When a server runs with one processor, two of its fan places stay empty, and air would flow back through them. Design the piece that closes one such place; the two stand next to each other, 52 mm apart. It must lift out by hand, without tools, when a fan goes in.

Each place has two upright steel pins, 3 mm in diameter, 23.5 mm to the left and right of its centre, seen from the rear. The right pin stands 8 mm further forward. Each has a shoulder, 5.4 mm in diameter, 0.8 mm above the floor, and its tip is 36 mm above the floor. Foam under the cover comes down to 36.1 mm. Air arrives at 10 to 35 °C. Plastic to flame class V-0. 400,000 a year.

The pins already locate and hold a fan, so the blank uses them too: two tubes joined by a wall, moulded in PC-ABS V0.

The tubes rest on the pins' shoulders. The blank is 35 mm high, so its top is 35.8 mm above the floor, just under the foam. Each bore narrows from 4.3 mm at the foot, which drops easily over a pin, to 3.6 mm at the top, which locates it.

The wall is 2 mm thick at the top and thins downwards with 0.5° draft. It runs straight across from the left tube, then turns along the right side to reach the staggered tube. That side leg passes 0.5 mm from the next blank's tube just under the top plate and about 1 mm at the foot, so little air slips between them.

A 1.5 mm top plate overhangs the wall by up to 10.5 mm and gives fingers an edge to lift.

The part in OpenSCAD (millimetres):

```openscad
/*
Fan blank.

z = 0 is the foot of the tubes, on the pins' shoulders, 0.8 mm above the floor.
x = 0 is the centre of the fan place; y runs forward from the server's rear wall.
*/

$fn = 96;
eps = 0.01;

DRAFT = 0.5;
FAN_PINS = [[-23.5, 479], [23.5, 487]];
PIN_D = 3;
FAN_H = 35;

left = FAN_PINS[0][0];
near = FAN_PINS[0][1];
right = FAN_PINS[1][0];
far = FAN_PINS[1][1];

// Change in radius or inset over a drafted height
function draft(h) = h * tan(DRAFT);

module at_pins() {
    for (p = FAN_PINS) translate(p) children();
}

// Top plate with a round boss at each pin
module plate() {
    translate([0, 0, FAN_H - 1.5])
        linear_extrude(1.5)
            polygon([
                [left + 2, near - 1], [right, near - 1], [right + 2, near + 2],
                [right + 2, far], [13, far], [10, far + 3.5],
                [-8, far + 3.5], [-11, far], [left + 4, far]
            ]);
}

module bosses() {
    at_pins()
        translate([0, 0, FAN_H - 1.5])
            cylinder(h = 1.5, d = 7);
}

// Drafted posts and the two walls between them, narrowing downwards
module posts() {
    h = FAN_H - 1.5;
    at_pins() cylinder(h = h, r1 = 7 / 2 - draft(h), r2 = 7 / 2);
}

module drafted_wall(points) {
    h = FAN_H - 1.5;
    hull() {
        linear_extrude(eps) offset(delta = -draft(h)) polygon(points);
        translate([0, 0, h]) linear_extrude(eps) polygon(points);
    }
}

module long_wall() {
    drafted_wall([
        [right, near - 1], [left, near - 1], [left, near + 1], [right, near + 1]
    ]);
}

module short_wall() {
    drafted_wall([
        [right, near - 1], [right - 1, near - 1], [right - 1, far],
        [right + 1, far], [right + 1, near + 0.5]
    ]);
}

// Drafted pin sockets, with a clearance hole right through
module sockets() {
    h = FAN_H - 3;
    at_pins()
        translate([0, 0, -eps])
            cylinder(h = h + eps, r1 = 4.3 / 2 + draft(eps), r2 = 4.3 / 2 - draft(h));
}

module pin_holes() {
    at_pins()
        translate([0, 0, -eps])
            cylinder(h = FAN_H + 2 * eps, d = PIN_D + 0.6);
}

difference() {
    union() {
        plate();
        bosses();
        long_wall();
        short_wall();
        posts();
    }
    sockets();
    pin_holes();
}
```
